A servo motor's front ball bearing, 85 mm outside and 19 mm wide, sits in an aluminium hub, and this part holds its outer ring there against 490 N along the shaft. With the bearing's rear face as datum, the hub ends 0.25 mm lower, or 0.13 mm on the narrowest bearing, and has metal for fixings at four places on a 94 mm circle; the ring's face is open from 76.1 mm outward, with the seal and inner ring inside that. A rotor plate 100 mm across turns 7 mm behind the datum, the winding leaves a round opening of 106 mm, and 10,000 are needed a year.

The plate has to clamp every bearing within its width tolerance, so it works as a stiff spring. It bears on the outer ring, and the screws draw it toward the hub across the 0.13 to 0.25 mm gap. S355 is strong enough for that and is blanked and pierced in one stroke, then drilled, countersunk and zinc plated.

The 77 mm bore leaves the outer ring's face covered and stays clear of the seal. The 105 mm outside passes through the winding's opening.

At 4 mm thick it leaves 3 mm to the turning plate. An M4 cap head, 4 mm high, would touch, so the four M4 screws are countersunk flush. Their cones also centre the plate, and no spigot is needed. The axial load adds only 490 / 4 = 123 N to each screw.

CAD program (CadQuery, mm):

```python
"""Bearing keeper."""

import cadquery as cq

CLEAR_M4 = 4.5
FRONT_RELIEF_D = 77
KEEPER_D = 105
KEEPER_T = 4
KEEPER_CIRCLE = 94
SUNK_M4 = (4, 12, 8.96, 2.5)  # ISO 10642: thread, length, head, socket

keeper = (
    cq.Workplane("XY")
    .circle(KEEPER_D / 2)
    .circle(FRONT_RELIEF_D / 2)
    .extrude(KEEPER_T)
    .faces(">Z")
    .workplane(origin=(0, 0, KEEPER_T))
    .polarArray(KEEPER_CIRCLE / 2, 45, 360, 4)  # the screws' cones centre it
    .cskHole(CLEAR_M4, SUNK_M4[2], 90)
)

result = keeper
```
